This shaft carries a drone propeller's lift down through the motor. Zero is the motor's mounting face, and heights go up from there.

Two bearing inner rings, 12 mm bore, sit at 3 to 9 mm and 21 to 27 mm with a loose spacer between them. Above them the motor's aluminium bell, bore 12.00 mm, is pressed on from 27 to 35 mm. A retainer under the lower ring, held by an M4 × 10 screw, must clamp rings, spacer and bell together against the shaft. The retainer is 2 mm thick.

On top of the bell sits the propeller holder, 6 mm thick, bore 16.05 mm, which has to be centred. Blades start 6.5 mm above the bell.

Lift is 82 N, speed up to 6,200 rpm, in rain and spray chemicals. Keep it light. 1,200 a year.

To clamp the stack, the shaft needs a shoulder above the bell. That shoulder is a head, 16 mm across and 3 mm high, and it also centres the propeller holder with 0.05 mm of play.

The lower end stops at 3.5 mm, 0.5 mm inside the bottom ring. The retainer therefore presses on the ring and not on the shaft's end. An M4 thread 10 mm deep takes the screw.

Journals are ground to 12.01 mm for a light interference in the bearings. Above 27.5 mm the diameter is 12.04 mm, which presses into the bell. A grinding wheel can't cut a sharp corner under the head, and the radius left there would hold the head off the bell. So an undercut 2 mm wide and 0.2 mm deep is turned there before the seat is ground. Its own corner radius is 0.1 mm at most, to stay clear of the bell's sharp edge, which lies 0.18 mm out from the undercut's floor. That leaves 5.5 mm of seat to press into the bell.

An 8 mm bore from the top down to 19 mm saves mass and leaves a 2 mm wall, 1.8 mm at the undercut. It has to stop short of the thread's drill point, which ends at 16.6 mm, so that water can't run through. The point of an 8 mm drill goes 2.4 mm deeper than its full diameter, so the full diameter ends at 21.4 mm and the drill's tip at 19 mm. That leaves 2.4 mm of metal between the two points. With the full diameter down to 19 mm, the drill's point would take all of it.

Stainless 303 stands up to rain and turns easily. Outside and thread are made in one chucking from bar; then the head is faced and drilled and the seats are ground.

The model, in build123d:

```python
"""Motor shaft. Its head lies on the bell and centres the blade holder."""

import functools
import math
from build123d import *

PITCH = {3: 0.5, 4: 0.7, 5: 0.8, 6: 1, 12: 1.5}
TAP_DRILL = {3: 2.5, 4: 3.3, 5: 4.2, 6: 5}
BOSS_Z = 27
BEARING_BORE = 12
BEARING_W = 6
BEARING_ZS = (3, BOSS_Z - BEARING_W)
JOURNAL_D = BEARING_BORE + 0.01
SHAFT_SHORT = 0.5
HUB_Z = 35
SHAFT_PRESS = 0.04
SHAFT_HEAD_D = 16
SHAFT_HEAD_H = 3


def tan(degrees):
    return math.tan(math.radians(degrees))


def turned(profile):
    """A solid of revolution about z from (radius, z) corners."""
    with BuildPart() as part:
        with BuildSketch(Plane.XZ):
            Polygon(*profile, align=None)
        revolve(axis=Axis.Z)
    return part.part


def drill_depth(size, depth):
    return depth + 3 * PITCH[size]


@functools.cache
def tapped_hole(size, depth):
    """What a blind tapped hole takes away below z = 0."""
    core, floor = TAP_DRILL[size] / 2, -drill_depth(size, depth)
    return turned([(0, 2), (size / 2, 2), (size / 2, -depth), (core, -depth), (core, floor), (0, floor - core * tan(31))])


SHAFT_END, SHAFT_TOP, SHAFT_TAP = BEARING_ZS[0] + SHAFT_SHORT, HUB_Z + SHAFT_HEAD_H, 10
SHAFT_HOLLOW_D, SHAFT_HOLLOW_Z = 8, 19  # the drill's tip stops at this height
SHAFT_HOLLOW_END = SHAFT_HOLLOW_Z + SHAFT_HOLLOW_D / 2 * tan(31)  # and its full diameter here
SEAT_R, UNDERCUT_W, UNDERCUT_DEPTH = (BEARING_BORE + SHAFT_PRESS) / 2, 2, 0.2  # the undercut's corner radius is 0.1 at most
SHAFT_OUTSIDE = [(JOURNAL_D / 2 - 0.5, SHAFT_END), (JOURNAL_D / 2, SHAFT_END + 0.5), (JOURNAL_D / 2, BOSS_Z),
                 (SEAT_R, BOSS_Z + 0.5), (SEAT_R, HUB_Z - UNDERCUT_W), (SEAT_R - UNDERCUT_DEPTH, HUB_Z - UNDERCUT_W),
                 (SEAT_R - UNDERCUT_DEPTH, HUB_Z), (SHAFT_HEAD_D / 2, HUB_Z),
                 (SHAFT_HEAD_D / 2, SHAFT_TOP - 0.5), (SHAFT_HEAD_D / 2 - 0.5, SHAFT_TOP)]

with BuildPart() as part:
    add(turned([(0, SHAFT_END), *SHAFT_OUTSIDE, (SHAFT_HOLLOW_D / 2, SHAFT_TOP), (SHAFT_HOLLOW_D / 2, SHAFT_HOLLOW_END), (0, SHAFT_HOLLOW_Z)]))
    with Locations(Pos(0, 0, SHAFT_END) * Rot(180, 0, 0)):
        add(tapped_hole(4, SHAFT_TAP), mode=Mode.SUBTRACT)

result = part.part
```
